Side brushes on a floor sweeper sweep litter inward, but some of it escapes past the brush's rear, under the edge of the body. Close that gap on both sides of the machine: 400 pieces a year.

The lower edge of the body is 134 mm above the floor. A plastic guard is fixed there; its flat back is 72 mm wide and reaches 30 mm below the edge. Measure along the body from the guard's middle. The brush's rim passes 9 mm ahead of it, about 31 mm above the floor, and higher up the brush is much narrower. A door begins 46 mm behind the middle.

The part must give way to thresholds and shoes and spring back. It shouldn't rub on a flat floor. Water and cleaners splash it.

Something that is kicked and run over thresholds has to bend, so this is a flap of 3 mm natural rubber, cut from sheet.

Its top, 70 mm wide, overlaps the guard's flat back by 25 mm and is bonded there, with no screws to catch litter. It hangs to 6 mm above the floor: low enough to turn litter back, high enough not to wear on a flat floor.

The front edge slopes with the brush. Where the brush's rim passes, 31 mm up, it keeps about 6 mm away; higher up, where the brush is narrower, it runs further forward and closes more of the gap. The foot narrows to 16 mm. The rear edge ends 42 mm behind the middle, short of the door. Being flat, the same piece turned over fits the other side.

The model, in FreeCAD:

```python
"""Brush skirt."""

import math

import FreeCAD as App
import Part
from FreeCAD import Vector

RUBBER_T = 3


def outline(*corners):
    """A face through the corners (u, v), or (u, v, radius) where one is rounded."""
    points = [Vector(c[0], c[1], 0) for c in corners]
    bends = []
    for i, (u, v, *radius) in enumerate(corners):
        p = points[i]
        if radius and radius[0] > 0:
            r = radius[0]
            to_last = (points[i - 1] - p).normalize()
            to_next = (points[(i + 1) % len(points)] - p).normalize()
            half = to_last.getAngle(to_next) / 2
            inward = (to_last + to_next).normalize()
            start = p + to_last * (r / math.tan(half))
            middle = p + inward * (r / math.sin(half) - r)
            end = p + to_next * (r / math.tan(half))
            bends.append((start, middle, end))
        else:
            bends.append((p,))
    edges = []
    for bend, following in zip(bends, bends[1:] + bends[:1]):
        if len(bend) == 3:
            edges.append(Part.Arc(*bend).toShape())
        edges.append(Part.LineSegment(bend[-1], following[0]).toShape())
    return Part.Face(Part.Wire(edges))


# it keeps the side brush's litter under the body; x rearward from the guard's middle, y up from the body's lower edge
profile = outline((-28, -5), (-28, -32, 10), (6, -128, 4), (22, -128, 4), (42, -62, 20), (42, -5))
profile.translate(Vector(0, 0, -RUBBER_T / 2))
skirt = profile.extrude(Vector(0, 0, RUBBER_T))

result = skirt
Part.show(result)
```
